Alcohol on its way from a tank to a processing chamber passes a weighted float that shows whether it is still strong enough. I need the pot round that float.

It stands on a 2 mm steel deck, with screw holes for M4 14 mm before and behind its axis. The cap is 50 mm across, with a 33.8 mm spigot, 10 mm deep and sealed by an O-ring, and M3 clearance holes on radius 21, left and right. From the cap's seat downward, the float (28 mm diameter) takes up 25 to 55 mm and its stem ends at 61 mm. Hose tails are M10 x 1 with 7 mm of thread and a sealing ring under a 14 mm hexagon; the tank's hose comes from behind and the chamber's leaves to the front. Pressure stays within 0.45 bar either way. 400 a year.

The float must hang free and be washed by every charge. So alcohol enters below it, 24 mm up, and leaves above it, 70 mm up, which also carries most of the air out. The bore is 34 mm, 3 mm clear round the float. That ring is 292 mm², several times a hose's bore, so the pot doesn't throttle the flow.

Acetal resists alcohol and cuts cleanly. I bore the pot from 50 mm rod, 90 mm high; a mould wouldn't pay for 400.

The 8 mm wall has room for the M3 threads at its middle, a quarter turn away from the ports. Each port gets a flat seat, 19 mm across and 2 mm deep, since a sealing ring won't seal on a round side. That leaves 6 mm of thread; the tail's end stands 1 mm into the bore, 2 mm short of the float. The floor is 18 mm thick, so the M4 holes from below end over 4 mm short of the liquid.

The part in CadQuery (millimetres):

```python
"""Hydrometer pot."""

import cadquery as cq

PITCH = {3: 0.5, 4: 0.7, 5: 0.8}
RUN_OUT = 2.5  # of a tap drill, past the thread
FINE_D = 10


def tap(size, depth):
    """A tapped hole down from the origin, with the drill's point at its end."""
    d = size - PITCH[size]
    end = depth + RUN_OUT
    return (
        cq.Workplane("XZ")
        .polyline([
            (0, 0),
            (size / 2, 0),
            (size / 2, -depth),
            (d / 2, -depth),
            (d / 2, -end),
            (0, -end - 0.3 * d),
        ])
        .close()
        .revolve(360, (0, 0), (0, 1))
    )


POT_D, POT_H, POT_BORE, POT_FLOOR, POT_TAP = 50, 90, 34, 18, 10
SPOT_FACE = (19, 2)
POT_PORTS = [("XZ", -1, 70), ("ZX", 1, 24)]  # the alcohol rises past the float on its way to the chamber
CAP_SCREWS = [(21, 0), (-21, 0)]
CAP_TAP = 8
POT_SCREWS = [(0, -14), (0, 14)]
HYDROMETER_POT = [(0, 0), (POT_D / 2, 0), (POT_D / 2, POT_H), (POT_BORE / 2 + 0.8, POT_H), (POT_BORE / 2, POT_H - 0.8), (POT_BORE / 2, POT_FLOOR), (0, POT_FLOOR)]

pot = cq.Workplane("XZ").polyline(HYDROMETER_POT).close().revolve(360, (0, 0), (0, 1))

for plane, side, z in POT_PORTS:
    pot = (
        pot.copyWorkplane(cq.Workplane(plane, origin=(0, side * POT_D / 2, z)))
        .pushPoints([(0, 0)])
        .cboreHole(FINE_D, *SPOT_FACE, depth=SPOT_FACE[1] + (POT_D - POT_BORE) / 2)
    )

pot_screw = tap(4, POT_TAP).rotate((0, 0, 0), (1, 0, 0), 180)
for x, y in POT_SCREWS:
    pot = pot.cut(pot_screw.translate((x, y, 0)))

cap_screw = tap(3, CAP_TAP)
for x, y in CAP_SCREWS:
    pot = pot.cut(cap_screw.translate((x, y, POT_H)))

result = pot
```
